A gantry runs along both sides of a welded bed. This piece carries its guide rail and drive rack on one side; 120 are needed a year.

Datum: middle of the rail's seat, x outboard, z up, in mm.
- Rail: 20 wide, 1860 long, M5 screws every 60. It must be pushed against a straight edge.
- Rack: 17 x 17 x 1880, teeth up and level with the seat, back face at x = 15. M5 screws every 180 at z = -10.2.
- Bed: painted side face at x = -40, not straight after welding. Keep 2 free for poured resin. Twelve M6 threads every 150 at z = -8.
- Two limit-switch strips, 11 wide, at x = -29, each on two M4 screws, 794 and 808 either side of the middle.
- Load: 1.3 kN downward shared by two guide blocks, and 1.23 kN along the rack.
- The bed is too tall for the shop's milling machine.

Since the bed can't be milled, the accurate faces go on a loose bar that is aligned afterwards. It is S235 flat bar, sawn to 1880 mm. The rail's seat and a 2 mm shoulder beside it are milled in one set-up, so they are parallel.

The bar is 53 mm wide, from x = -38 to 15, which leaves the resin its 2 mm. It is 16 mm thick under the seat, so the rail screws have threads right through.

The M6 screws enter from the rack's side, in counterbores 12 mm deep, and the rack then covers them. They stand at least 15 mm along from every rail or rack screw, so no holes meet.

At each guide block 650 N, 40 mm from the bed, tips the ledge outward with 26 N m. Over the 8 mm from screw to lower edge that is 3.3 kN, under a third of an M6 8.8 screw's yield.

The part in CadQuery (millimetres):

```python
"""Ledge. It is milled loose, and bolted to the finished bed. The origin is the middle of the rail seat; +x is outboard."""

import cadquery as cq

SIDES = (-1, 1)
CLEAR = {3: 3.4, 4: 4.5, 5: 5.5, 6: 6.6, 8: 9}
COUNTERBORE = {5: 9.5, 6: 11}
TABLE_W = 1050
TABLE_L = 1900
FRAME_W = 100
LEDGE_W = 53
LEDGE_H = 16
LEDGE_L = 1880
BEDDING_T, LEDGE_PITCH, LEDGE_SUNK = 2, 150, 12
RAIL_W = 20
RAIL_PITCH = 60
SHOULDER = 2
Y_RAIL_L = 1860
Y_RAIL_X = 565
Y_TRIP = 750
MODULE = 1.5
RACK_HOLE = 8.7
RACK_PITCH = 180
RACK_X = TABLE_W / 2 + BEDDING_T + LEDGE_W
Y_SENSOR_X = -29
STRIP_HOLES = (44, 58)


def row(length, pitch):
    """Even stations about the middle of a rail or rack."""
    count = int((length - 20) // pitch) + 1
    return [(k - (count - 1) / 2) * pitch for k in range(count)]


RACK_Y = row(LEDGE_L - RACK_PITCH, RACK_PITCH)
LEDGE_BOLTS = row(TABLE_L - 2 * FRAME_W, LEDGE_PITCH)
LEDGE_X = (RACK_X - Y_RAIL_X - LEDGE_W, RACK_X - Y_RAIL_X)

inner, edge = LEDGE_X
seat = cq.Workplane("XY")
shoulder = cq.Workplane("XY", origin=(0, 0, SHOULDER))
outboard = cq.Workplane("YZ", origin=(edge, 0, 0))

result = (
    cq.Workplane("XZ")
    .polyline([
        (inner, -LEDGE_H),
        (edge, -LEDGE_H),
        (edge, 0),
        (-RAIL_W / 2, 0),
        (-RAIL_W / 2, SHOULDER),
        (inner, SHOULDER),
    ])
    .close()
    .extrude(LEDGE_L / 2, both=True)
    .copyWorkplane(seat)
    .pushPoints([(0, y) for y in row(Y_RAIL_L, RAIL_PITCH)])
    .hole(5)
    .copyWorkplane(shoulder)
    .pushPoints([(Y_SENSOR_X, s * (Y_TRIP + y)) for s in SIDES for y in STRIP_HOLES])
    .hole(4, 11)
    .copyWorkplane(outboard)
    .pushPoints([(y, -MODULE - RACK_HOLE) for y in RACK_Y])
    .hole(5, 13)
    .copyWorkplane(outboard)
    .pushPoints([(y, -LEDGE_H / 2) for y in LEDGE_BOLTS])
    .cboreHole(CLEAR[6], COUNTERBORE[6], LEDGE_SUNK)
)
```
